Each end of a servo motor's stator needs an insulator that carries the coils round the teeth; 6,000 a year, the same piece at both ends. Heights are from the stack's end.

The stack has nine teeth, 5.2 mm wide, with 7.2 mm shoes at a 27.5 mm bore, and flat slot floors 21.8 from the axis. Behind each tooth is a 1.5 mm hole, 22.6 from the axis. Slot liners of 0.25 mm film stand 2.4 out of the stack and must not creep out. Coils of 0.4 mm wire build up to 4.2 thick. At one end a 1.6 mm circuit board lies at 8.6, with three 1.4 mm holes at 22.6 radius, 120° apart, in line with teeth.

At the board's end the housing is 51 across; at the other it is 49 up to 9, then 47.4. A 27.5 mandrel fills the bore during potting. The winding may reach 155 °C.

One ring for all nine teeth is quicker to fit than nine pieces and can't shift under the needle. PPS with 40% glass stands 155 °C and fills thin walls, so I mould it.

The first 2.5 mm repeat the stack's teeth, which lets the liners lap on. At that height everything steps at least 0.25 mm further into the slot, and this ledge keeps the liners in. It is also where the mould parts.

Over each tooth a saddle with 1.2 mm radii bends the wire gently. An inner cheek, 5.7 mm high, keeps the turns off the bore. The coils end near 7.9 mm, so the outer wall, at 8.6 mm, carries the board clear of them. Three pegs of 1.56 mm press into the stack, and three 1.2 mm pins above them place the board. At the other end the pins stand free in the 47.4 mm room.

CAD program (CadQuery, mm):

```python
"""Tooth insulator. An end cap for all nine teeth. Its base carries the slots on for the liners to lap over; above it a ledge keeps them in."""

import math
import cadquery as cq

TEETH = 9
TOOTH_W, SHOE_W, SHOE_BACK, SLOT_FLOOR = 5.2, 7.2, 14.65, 21.8
SLOT_R = 0.5
PEG_AT = 22.6
PEG_D = 1.5
PEG_L = 2
PEG_GRIP = 0.06
LINER_T = 0.25
COIL_IN, COIL_OUT, COIL_CORE = SHOE_BACK + LINER_T, SLOT_FLOOR - LINER_T, TOOTH_W / 2 + LINER_T
CAP_D, CAP_FRONT, CAP_BASE_H, CAP_H, CAP_DRAFT, CAP_PIN_D = 48.4, 13.85, 2.5, 8.6, 1, 1.2
SADDLE_R, CHEEK_W, CHEEK_H = 1.2, 8.4, 5.7
BOARD_T = 1.6


def polar(radius, angle):
    return radius * math.cos(math.radians(angle)), radius * math.sin(math.radians(angle))


def circle_of(diameter, count, first=0):
    return [polar(diameter / 2, first + 360 * i / count) for i in range(count)]


def tan(angle):
    return math.tan(math.radians(angle))


def flats(apothem):
    """Corners of a polygon with one flat square to each tooth."""
    return circle_of(2 * apothem / math.cos(math.pi / TEETH), TEETH, 180 / TEETH)


CAP_PINS = circle_of(2 * PEG_AT, 3)

# the base: a ring of nine teeth, with rounded slot corners
tooth_l = SLOT_FLOOR - SHOE_BACK + 1
shoe_l = SHOE_BACK - CAP_FRONT
teeth = (
    cq.Workplane("XY")
    .polarArray(SHOE_BACK + tooth_l / 2, 0, 360, TEETH)
    .rect(tooth_l, TOOTH_W)
    .extrude(CAP_BASE_H)
)
shoes = (
    cq.Workplane("XY")
    .polarArray(CAP_FRONT + shoe_l / 2, 0, 360, TEETH)
    .rect(shoe_l, SHOE_W)
    .extrude(CAP_BASE_H)
)
tip = math.hypot(SHOE_BACK, SHOE_W / 2)


def is_root(edge):
    radius = math.hypot(edge.Center().x, edge.Center().y)
    return SHOE_BACK < radius < CAP_D / 2 - 0.5 and abs(radius - tip) > 0.01


base = (
    cq.Workplane("XY")
    .circle(CAP_D / 2)
    .polyline(flats(SLOT_FLOOR))
    .close()
    .extrude(CAP_BASE_H)
    .union(teeth)
    .union(shoes)
    .edges("|Z")
    .filter(is_root)
    .fillet(SLOT_R)
)

# the outer wall, drafted on both sides
wall_h = CAP_H - CAP_BASE_H
bobbin_space = (
    cq.Workplane("XY", origin=(0, 0, CAP_BASE_H))
    .polyline(flats(COIL_OUT))
    .close()
    .workplane(offset=wall_h)
    .polyline(flats(COIL_OUT + wall_h * tan(CAP_DRAFT)))
    .close()
    .loft(ruled=True)
)
wall = (
    cq.Workplane("XY", origin=(0, 0, CAP_BASE_H))
    .circle(CAP_D / 2)
    .extrude(wall_h, taper=CAP_DRAFT)
    .cut(bobbin_space)
)

# the saddle under an end turn, and its inner cheek
bend = SADDLE_R * math.sqrt(0.5)
flat = COIL_CORE - SADDLE_R
saddle = (
    cq.Workplane("YZ", origin=(SHOE_BACK, 0, CAP_BASE_H))
    .moveTo(-COIL_CORE, 0)
    .threePointArc((-flat - bend, bend), (-flat, SADDLE_R))
    .lineTo(flat, SADDLE_R)
    .threePointArc((flat + bend, bend), (COIL_CORE, 0))
    .close()
    .extrude(SLOT_FLOOR - SHOE_BACK)
)
cheek = (
    cq.Workplane("XY", origin=((CAP_FRONT + COIL_IN) / 2, 0, CAP_BASE_H))
    .rect(COIL_IN - CAP_FRONT, CHEEK_W)
    .extrude(CHEEK_H - CAP_BASE_H, taper=CAP_DRAFT)
)
tooth = saddle.union(cheek)

cap = base.union(wall)
for i in range(TEETH):
    cap = cap.union(tooth.rotate((0, 0, 0), (0, 0, 1), 360 * i / TEETH))

# pegs into the stack, and pins for the board
pegs = cq.Workplane("XY").pushPoints(CAP_PINS).circle((PEG_D + PEG_GRIP) / 2).extrude(-PEG_L)
pins = cq.Workplane("XY", origin=(0, 0, CAP_H)).pushPoints(CAP_PINS).circle(CAP_PIN_D / 2).extrude(BOARD_T)
cap = cap.union(pegs).union(pins).faces("<Z or >Z").edges().chamfer(0.2)

result = cap
```
